Behind the window of a round instrument head, a plate hides the circuit board, frames the display and keeps three loose keys in place. Datum: the head's axis, x to the right, y up, as the reader sees it.

- Supports: four pillars with M3 threads at (±35.5, 11) and (±32, -19); button-head screws from the front.
- Display: visible field 46 x 33 mm, centred at (0, 1), its front 0.5 mm behind the plate.
- Keys: 9 mm square, centred at x = -12, 0 and 12, y = -24. Their flanges behind the plate are 11 mm wide and 11.4 mm high.
- The surrounding cover is 86 mm across inside and is screwed on over the plate.
- Plate front at most 2 mm ahead of the pillars.
- Dry, -20 to 60 °C; no glare behind the glass.
- 3,000 a year.

A flat sheet with eight openings needs no tool of its own: the laser cuts it from 1.5 mm 5052, and black paint stops the glare. The plate carries no more than the keys' weight, since fingers push away from it.

At 83 mm across it leaves 1.5 mm all round for the cover to turn. The display opening equals the visible field and has 2.5 mm corner radii.

The key openings are 9.5 mm square, which gives each key 0.25 mm of play all round and keeps its 11 mm flange behind the plate. That leaves webs of 2.5 mm between keys and 3.75 mm up to the display, wider than the sheet is thick, so they stay flat during cutting.

Screw holes of 3.4 mm let the plate shift by 0.2 mm, to centre the openings on display and keys.

The model, in CadQuery:

```python
"""Faceplate."""

import cadquery as cq

POSTS = [(-35.5, 11), (35.5, 11), (-32, -19), (32, -19)]
BOARD_D = 83
PANEL_T, PANEL_HOLE, SCREEN_W, SCREEN_H, SCREEN_Y = 1.5, 3.4, 46, 33, 1
KEY_W = 9
KEY_PITCH = 12
KEY_Y = -24
KEYS = [(k * KEY_PITCH, KEY_Y) for k in (-1, 0, 1)]

screen = (
    cq.Workplane("XY")
    .center(0, SCREEN_Y)
    .rect(SCREEN_W, SCREEN_H)
    .extrude(PANEL_T)
    .edges("|Z")
    .fillet(2.5)
)
keys = (
    cq.Workplane("XY")
    .pushPoints(KEYS)
    .rect(KEY_W + 0.5, KEY_W + 0.5)
    .extrude(PANEL_T)
    .edges("|Z")
    .fillet(1.5)
)

plate = (
    cq.Workplane("XY")
    .circle(BOARD_D / 2)
    .pushPoints(POSTS)
    .circle(PANEL_HOLE / 2)
    .extrude(PANEL_T)
    .cut(screen)
    .cut(keys)
)

result = plate
```
